- Job: the cross member that holds the motor and the on/off switch of a small self-built wooden car.
- It lies across two rails, each 10 mm wide, with outer faces 65 mm apart.
- The motor is a round can, 24.4 mm across and 12.3 mm long. Its axis runs across the car, 5 mm above the rail tops. The bar's rear face stands 12.4 mm ahead of that axis, with a thin film between.
- A 2.5 mm nylon strap is drawn tight round can and bar together.
- The switch, with a base of 18 x 12 mm, sits on top with its long side along the bar, centred 20 mm from the car's centreline.
- The builder sets the gear mesh by sliding the bar, with the motor on it, along the rails before fixing it.
- Room ahead of the rear face: 18 mm.
- A hand may press on it with 50 N.

Yearly need: 50,000.

A plain length of 10 mm square pine does all of this. Its middle is 5 mm above the rails, level with the motor's axis, so the strap pulls the can squarely against the rear face and doesn't roll it up or down.

The edges are rounded to 1 mm, which lets the strap bend round them without a sharp corner. The bar is 65 mm long and ends flush with the rails' outer faces.

It has no notch, peg or hole. Any locating feature would fix the motor's place, and that place must stay free until the mesh is set.

The switch is 12 mm wide and overhangs the 10 mm top by 1 mm on each side, which still leaves a flat strip 8 mm wide to stick it to. With 50 N in the middle of the 45 mm between the rails, the bending stress is 563/163 = 3.5 MPa. The piece is sawn to length from planed strip, with no further work.

The part in CadQuery (millimetres):

```python
"""Motor bar, centred on the origin with its length along y; the rail tops lie at z = -5."""

import cadquery as cq

FRAME_W = 65  # over the rails; also the length of the motor bar
STRIP = 10  # square pine strip for the rails and the motor bar
STRIP_R = 1

result = cq.Workplane("XY").box(STRIP, FRAME_W, STRIP).edges("|Y").fillet(STRIP_R)
```
